- One of these lies across each end of a welding robot's base and passes its weight to two levelling feet.
- Above it: two upright steel walls, 8 mm thick, 450 mm over their outer faces. Their lower edges are 40 mm above the floor.
- Each foot has an M20 stud and a pad that reaches 15 mm above the floor. Its 30 mm locknut is turned from above, outside the walls.
- If the base rocks on two diagonal feet, one foot carries 3 kN.
- Workshop floor, dust and damp.
- Needed: 120 a year.

The feet must stand outside the walls to be reached, so the bar is a short cantilever at each end. I cut it from 20 mm S235 plate, 570 x 100 mm, and weld it under the walls; it is painted with the base.

Each M20 thread lies 32 mm outside a wall. That leaves about 15 mm between the locknut's corners and the wall. At 3 kN the bending moment at the wall is 96 N m, and a 100 x 20 section sees 96,000 / 6667 = 14 MPa.

The thickness is set by thread and floor rather than by strength. Twenty millimetres gives the stud one diameter of thread and still leaves 5 mm between bar and pad for levelling down. The corners have a 10 mm radius, as they stick out at foot level.

The part in FreeCAD (millimetres):

```python
"""Foot bar. z = 0 is its top face, on which the walls stand, 40 mm above the floor; y = 0 is midway between the walls."""

import FreeCAD as App
import Part
from FreeCAD import Vector


def pair(half, middle=0):
    return (middle - half, middle + half)


BASE_D = 450
FOOT_BAR_W, FOOT_BAR_T, FOOT_BAR_OUT, FOOT_OUT = 100, 20, 60, 32
FOOT_YS = pair(BASE_D / 2 + FOOT_OUT)

length = BASE_D + 2 * FOOT_BAR_OUT
part = Part.makeBox(FOOT_BAR_W, length, FOOT_BAR_T, Vector(-FOOT_BAR_W / 2, -length / 2, -FOOT_BAR_T))
upright = [e for e in part.Edges if abs(e.CenterOfMass.z + FOOT_BAR_T / 2) < 1e-6]
part = part.makeFillet(10, upright)

holes = [Part.makeCylinder(20 / 2, FOOT_BAR_T, Vector(0, y, -FOOT_BAR_T)) for y in FOOT_YS]
part = part.cut(holes)

result = part
Part.show(result)
```
